- One sheet of a stator tooth. Twelve stacks, each 44 mm long, close into a ring that leads the magnets' flux through the coils.
- End sheet: each stack is 87 of these sheets and one whose dimples are pierced right through. That one is blanked first: it has no pegs, so the die doesn't join it to the stack before.
- Frame: bore 75 mm, shrunk on with 0.1 mm. A 2.5 mm dowel reaches in to 36 mm from the axis and keys the ring against 7.1 N m.
- Rotor: 46.3 mm across, with 0.45 mm of air round it.
- Coil: 42 turns of 0.75 mm wire on each tooth, over film 0.2 mm thick, wound before the ring is closed.
- End insulators: each has a locating peg 1.5 mm across, on the tooth's centreline, 34.2 mm from the axis.
- Flux: 0.42 mWb a tooth at 200 Hz.
- The ring is welded along its outside; no bead may touch the frame.
- About 63 million sheets a year.

Sixty-three million sheets call for a progressive die that also stacks them. Two half-sheared dimples, 1.5 mm across and 0.25 mm high, press each sheet into the next with 0.02 mm interference, so no glue or rivet is needed. The steel is M400-50A, 0.5 mm thick. A 0.35 mm sheet would lose less, but needs 126 strokes a stack instead of 88.

The tooth is 6.6 mm wide: 0.42 mWb over 6.6 x 44 mm is about 1.45 T. Its tip widens to 8.8 mm to gather flux and hold the coil. The slot's inner corners have a 0.5 mm radius, for the film.

A round tongue of 0.7 mm radius on one edge of the yoke fits a groove in the neighbour with 0.02 mm play, and lines up the bore. Small reliefs on the back sink the weld. The back groove, 2.6 mm wide with its floor at 35.85 mm, clears the dowel's end.

CAD program (CadQuery, mm):

```python
"""Stator lamination."""

import math
import cadquery as cq

SIDE = 80
DOWEL_D = 2.5
DOWEL_PLAY = 0.1
STATOR_D = 75  # H6: the frame's bore, a shrink seat
STATOR_PIN_L = 4
TEETH = 12
SHEET_T = 0.5
SHRINK = 0.1  # on the diameter; 0.04 is left with the frame at 90 C, and the dowel alone bears the peak torque
BORE_D = 47.2
TOOTH_W, TIP_W, TIP_ROOT, YOKE_AT, SLOT_R = 6.6, 8.8, 25.1, 32.8, 0.5
TONGUE_AT, TONGUE_R, TONGUE_PLAY = 35.7, 0.7, 0.02
BACK_GROOVE_AT, SEAM_R = 35.85, 0.4  # floor of the groove for winder and dowel; relief that sinks the weld
DIMPLE_D, DIMPLE_H, DIMPLE_TIGHT = 1.5, 0.25, 0.02  # half-sheared: each sheet's pegs are pressed into the next one's pits
STATOR_DIMPLES = [(26.5, 0), (31, 0)]
PEG_AT = 34.2
PEG_HOLE_D = 1.6


def polar(r, degrees):
    return r * math.cos(math.radians(degrees)), r * math.sin(math.radians(degrees))


def slope(degrees):
    return math.tan(math.radians(degrees))


def disc(r, *points):
    return cq.Workplane("XY").pushPoints(points).circle(r).extrude(SHEET_T)


def segment():
    """One of the twelve T-shaped segments; the tongue on one edge of the yoke lies in the neighbour's groove."""
    half, flare, back = 180 / TEETH, (TIP_W - TOOTH_W) / 2, (STATOR_D + SHRINK) / 2
    side = [(BORE_D / 2 - 2, TIP_W / 2), (TIP_ROOT - flare, TIP_W / 2), (TIP_ROOT, TOOTH_W / 2), (YOKE_AT, TOOTH_W / 2), (YOKE_AT, YOKE_AT * slope(half)), polar(SIDE / 2, half)]
    ring = cq.Workplane("XY").circle(back).circle(BORE_D / 2).extrude(SHEET_T)
    back_groove = (
        cq.Workplane("XY")
        .box(STATOR_PIN_L, DOWEL_D + DOWEL_PLAY, SHEET_T, centered=(False, True, False))
        .edges("|Z")
        .fillet(SHEET_T / 2)
        .translate((BACK_GROOVE_AT, 0, 0))
    )
    return (
        cq.Workplane("XY")
        .polyline([(x, -y) for x, y in side] + side[::-1])
        .close()
        .extrude(SHEET_T)
        .edges("|Z")
        .filter(lambda e: abs(abs(e.Center().y) - TOOTH_W / 2) < 0.01)
        .fillet(SLOT_R)
        .intersect(ring)
        .union(disc(TONGUE_R, polar(TONGUE_AT, half)))
        .cut(disc(TONGUE_R + TONGUE_PLAY, polar(TONGUE_AT, -half)))
        .cut(disc(SEAM_R, polar(back, half), polar(back, -half)))
        .cut(back_groove)
        .cut(disc(PEG_HOLE_D / 2, (PEG_AT, 0)))
    )


pits = cq.Workplane("XY").pushPoints(STATOR_DIMPLES).circle(DIMPLE_D / 2).extrude(DIMPLE_H)
pegs = (
    cq.Workplane("XY", origin=(0, 0, SHEET_T))
    .pushPoints(STATOR_DIMPLES)
    .circle((DIMPLE_D + DIMPLE_TIGHT) / 2)
    .extrude(DIMPLE_H)
)

result = segment().cut(pits).union(pegs)
```
